One fixed upright pin carries a refrigerator door at the bottom and guides its spring closer. Heights are from the top of the steel hinge arm, which is 4 mm thick with an 8.4 mm hole. A thin M8 nut, 4 mm high, fits below.

- Door bearing: acetal, bore 10.35 mm, from 3 to 12 mm; the door's weight rests on its underside. Cam lobes above it reach 24 mm.
- Sliding cam: 13.5 mm high. It moves between 27.5 and 49.5 mm and must not turn, against 2.5 N·m.
- Spring: 11 mm inside, from 41 to 98 mm, up to 294 N. A 3 mm washer with a 6.4 mm bore holds it down, under a DIN 6799 size 5 clip at 101 mm.
- Door pocket: 20 mm bore, narrowing to 18 mm at its end, at 108 mm.

When the open door is forced against its stop, the bearing puts 1.6 kN sideways on the pin at about 7.5 mm. 12,000 a year.

Apart from the clip groove, all diameters shrink away from one collar, which suits cold heading with rolled thread and knurl. 23MnB4 is hardened to 30 HRC and zinc plated.

The collar, 20 mm across and 3 mm high, carries the door. With the nut it clamps the arm and keeps the pin square. A knurled 8.5 mm spigot, 2.5 mm long, only stops it turning. Spigot and M8 thread together are 8 mm long, arm plus nut.

A 10 mm journal runs up to 19 mm. Under the side load it sees 1,600 × 4.5 / 98 = 73 MPa at the collar.

From 19 to 97 mm the section has two flats, 6 mm apart on 9.8 mm. They stop the sliding cam turning and are wide enough that it does not bind. The spring fits round them.

Above is a 6 mm stem for the washer, with a 5 mm clip groove at 101 mm: 294 N on it is 15 MPa. The pin ends at 105 mm, inside the pocket.

The part in CadQuery (millimetres):

```python
"""Lower pin. Knurled into the hinge, in a jig that clocks it, and drawn down by an M8 nut; the door turns on its journal, and the closer's greased cam slides on its flats."""

import math
import cadquery as cq

LOWER_ARM_Z = 43
CAM_RISE = 12
CAM_RAMP = 120
CAM_CREST = 85
SPIGOT_D, COLLAR_D, COLLAR_H, JOURNAL_D, JOURNAL_H, STEM_D = 8.5, 20, 3, 10, 19, 6
GUIDE_D = 9.8
GUIDE_FLATS = 6
SPIGOT_L, TAIL_M, TAIL_L = 2.5, 8, 8
CAM_BASE = 9
SLIDER_H = 13.5
SPRING_L = 57
CAM_Z = LOWER_ARM_Z + COLLAR_H
SLIDER_Z = CAM_Z + CAM_BASE + CAM_RISE * (2 - CAM_CREST / CAM_RAMP)
SPRING_Z = SLIDER_Z + SLIDER_H
CLOSER_WASHER = (17, 3, 6.4)
CLIP_Z, CLIP_GROOVE = SPRING_Z + SPRING_L + CLOSER_WASHER[1], (5, 0.75)  # for a DIN 6799 clip
LOWER_PIN_H, GUIDE_TOP = CLIP_Z + 4 - LOWER_ARM_Z, CLIP_Z - 4 - LOWER_ARM_Z


LOWER_PIN_PROFILE = [(0, -TAIL_L), (TAIL_M / 2, -TAIL_L), (TAIL_M / 2, -SPIGOT_L), (SPIGOT_D / 2, 0.5 - SPIGOT_L), (SPIGOT_D / 2, 0), (COLLAR_D / 2, 0),
                     (COLLAR_D / 2, COLLAR_H), (JOURNAL_D / 2, COLLAR_H), (JOURNAL_D / 2, JOURNAL_H), (0, JOURNAL_H)]


def guide_section():
    """Two flats, wide enough that the sliding cam does not bind on them under its torque."""
    corner = math.asin(GUIDE_FLATS / GUIDE_D)
    return [(GUIDE_D / 2 * math.cos(side + corner * k), GUIDE_D / 2 * math.sin(side + corner * k))
            for side in (0, math.pi) for k in (-1, 0, 1)]


def disc(d, start, end):
    return cq.Workplane("XY", origin=(0, 0, start)).circle(d / 2).extrude(end - start)


groove = CLIP_Z - LOWER_ARM_Z

turned = (
    cq.Workplane("XZ")
    .polyline(LOWER_PIN_PROFILE)
    .close()
    .revolve(360, (0, 0), (0, 1))
    .edges(cq.selectors.RadiusNthSelector(-1))
    .fillet(0.4)
)
guide = (
    cq.Workplane("XY", origin=(0, 0, JOURNAL_H))
    .polyline(guide_section())
    .close()
    .extrude(GUIDE_TOP - JOURNAL_H)
)

result = (
    turned
    .union(guide)
    .union(disc(STEM_D, GUIDE_TOP, groove))
    .union(disc(CLIP_GROOVE[0], groove, groove + CLIP_GROOVE[1]))
    .union(disc(STEM_D, groove + CLIP_GROOVE[1], LOWER_PIN_H))
)
```
